- Sweeps the strip of pool floor between a robot's right track and the wall.
- Datum: inner end of the roller that it is stretched onto; distances run outward along its axis.
- Roller: 48 mm tube between two 47.6 mm flanges, 58 mm long in all.
- The axis is 45.5 mm above the floor when the robot stands on its tracks.
- The gear arm's face is at -2.
- A guide roller keeps the pool wall at 67.8. The brush should touch it.
- Behind, the track's lugs turn at a radius of 75.5 mm about an axis 125.6 mm away.
- 123 rpm, the underside moving backward. Dirt should be moved toward the robot's middle.
- Shares 0.5 N m with another roller on the same axle.
- Chlorinated water, sun, sand. 20,000 a year.

The brush has to bend on the floor and still drive dirt, so barrel and fins are one EPDM moulding, pressed round a core. Soft fins strip out of their slots in the mould.

The barrel is 58 mm long and 54 mm across. Its 47 mm bore is stretched by 1 mm onto the tube and needs no glue.

Twenty fins in each of two rings reach a radius of 46 mm as moulded and about 46.4 mm once stretched onto the tube. That is 0.9 mm more than the axis's height, so they bend on the floor, and they stay about 4 mm clear of the track. They taper from about 2.2 mm at the barrel to 1.3 mm at the tip, so the bend spreads over their lower half instead of gathering at the barrel.

The outer ring's fins lean 10 mm past the barrel and touch the wall at 68 mm. The inner ones stop 1 mm from the arm. A twist of 17° over the length slants the fins, which moves dirt inward. This makes the brush right-handed.

The model, in CadQuery:

```python
"""Right edge brush. z runs outward along its axis; the brief's datum, the roller's inner end, is at z = 147."""

import cadquery as cq

FINS = 20
FIN_R = 46
BARREL_R = 27
EDGE_RINGS, EDGE_BARREL, EDGE_TWIST = [(146, 178), (184, 215)], (147, 205), 17
SLEEVE_BORE = 47


def twist(z):
    return EDGE_TWIST * (z - EDGE_RINGS[0][0]) / (EDGE_RINGS[-1][1] - EDGE_RINGS[0][0])


rings = EDGE_RINGS
barrel = EDGE_BARREL

result = (
    cq.Workplane("XY", origin=(0, 0, barrel[0]))
    .circle(BARREL_R)
    .circle(SLEEVE_BORE / 2)
    .extrude(barrel[1] - barrel[0])
)

section = [(BARREL_R - 1.5, -1.15), (FIN_R, -0.65), (FIN_R, 0.65), (BARREL_R - 1.5, 1.15)]
for a, b in rings:
    foot = max(a, barrel[0] + 0.5), min(b, barrel[1] - 0.5)
    ends = []
    for root, tip in zip(foot, (a, b)):
        points = [cq.Vector(r, t, root if r < FIN_R else tip) for r, t in section]
        end = cq.Wire.makePolygon(points, close=True)
        ends.append(end.rotate(cq.Vector(0, 0, 0), cq.Vector(0, 0, 1), -twist(tip)))
    fin = cq.Solid.makeLoft(ends, True)
    fins = cq.Workplane("XY").polarArray(0, 0, 360, FINS).eachpoint(lambda loc: fin.moved(loc))
    result = result.union(fins)
```
